An exercise glove closes round the wrist with two flaps on the palm side, and this is the flap on the thumb's side; 30,000 are needed a year. Measured from the cuff's edge, the wrist is about 59 mm wide and 40 mm thick in a glove 68 mm wide inside, both growing to about 79 mm wide 45 mm further up; the flap is joined to the hand wrap along the thumb-side edge, 17.5 mm below the wrist's back, and ends at a 2 mm opening that begins 2 mm past the wrist's middle, toward the little finger. A 7 mm binding covers the cuff's edge, and a closing tab 32 mm wide, centred 26 mm from that edge at the wrist's middle and slanting away from it by 6 degrees toward the thumb, comes across from the other flap and must hold on this one by its 20 x 10 mm hook patch at whatever tightness the carer chooses, several times a day, against damp skin.

The tab must hold at any tightness, so the whole outer face is loop pile and no separate landing patch is sewn on. The cloth is 2 mm neoprene, soft against the skin and springy enough to keep the tab under tension. I heat form it over the palm side of a hand form, so that it keeps the wrist's curve and its widening when the cuff is open, and a carer can lay a limp wrist into it.

It is 48 mm long. At the wrist's middle the tab covers from 10 to 42 mm, which leaves 3 mm to the binding at the cuff and 6 mm at the other end. The tab's slant brings those 6 mm down to 3 mm near its tip, but the hook patch there keeps 8 mm, enough for a tab pulled slightly askew. The free edge is cut straight at the opening. The thumb-side edge lies 17.5 mm below the wrist's back, where the wrap's own edge meets it for sewing.

The model, in build123d:

```python
"""Wrist band. The flap on the thumb's side, whose pile takes the tab's hooks."""

import math
from build123d import *

WRAP = 2
WRAP_ROWS = [(120, -30, 40, 1.5, 46), (135, -32, 40, 1.5, 46), (150, -34.5, 40, 1.5, 46), (165, -37, 40.5, 1.5, 46), (180, -42, 41, 1.5, 45.5),
             (195, -43.5, 42.5, 1.5, 42), (210, -43, 46, 1.5, 38.5), (225, -42, 51, 1.5, 36), (240, -41.5, 57, 1.5, 34), (255, -41.5, 62, 1.5, 31)]
WRAP_MID, WRAP_FULL = 21, (3.6, 2.15, 3, 3)  # y of the side seams; fullness of the four quarters
CUFF_AT = (4, 134)
CUFF_TILT = 6
BAND_L = 48
OPENING_AT, OPENING_W = -3, 2  # the cuff opens on the palm side, under the tab


def aimed(place, heading, lean, roll):
    """X runs toward the fingertips and Z out of the back of the hand; heading and roll go toward the little finger, lean toward the palm."""
    return Plane(place, x_dir=(0, 0, 1), z_dir=(0, -1, 0)).location * Rot(0, 0, -heading) * Rot(0, lean, 0) * Rot(roll, 0, 0)


CUFF = aimed((CUFF_AT[0], WRAP_MID, CUFF_AT[1]), -CUFF_TILT, 0, 0)


def oval(x, y0, y1, z0, z1, mid, full):
    """A section across X, widest at height mid; full holds an exponent for each quarter: upper +Y, upper -Y, lower +Y, lower -Y."""
    points = []
    for k in range(24):
        c, s = math.cos((k + 0.5) * math.pi / 12 - 2), math.sin((k + 0.5) * math.pi / 12 - 2)
        n = full[(c < 0) + 2 * (s < 0)]
        r = (abs(c) ** n + abs(s) ** n) ** (-1 / n)
        points.append((x, (y0 + y1) / 2 + r * c * (y1 - y0) / 2, mid + r * s * (z1 - mid if s > 0 else mid - z0)))
    return Wire(Edge.make_spline(points, periodic=True, parameters=list(range(25))))


def hand_form(rows, inset=0):
    """A smooth solid through upright rows of the hand, in the cuff's frame."""
    upright = CUFF.inverse() * aimed((0, 0, 0), 0, 0, 0)
    return Solid.make_loft([upright * oval(z, inset - x1, -inset - x0, inset - y1, -inset - y0, -min(WRAP_MID, (y0 + y1) / 2 + 5), WRAP_FULL) for z, x0, x1, y0, y1 in rows])


length = BAND_L
side = -1
outside = 0
inside = WRAP
across = (OPENING_AT + OPENING_W / 2, 70)

with BuildPart() as part:
    add(hand_form(WRAP_ROWS, outside))
    with Locations((0, across[0], side * 30)):
        Box(length, across[1] - across[0], 60 if side else 120, align=(Align.MIN, Align.MIN, Align.CENTER), mode=Mode.INTERSECT)
    add(hand_form(WRAP_ROWS, inside), mode=Mode.SUBTRACT)

result = part.part
```
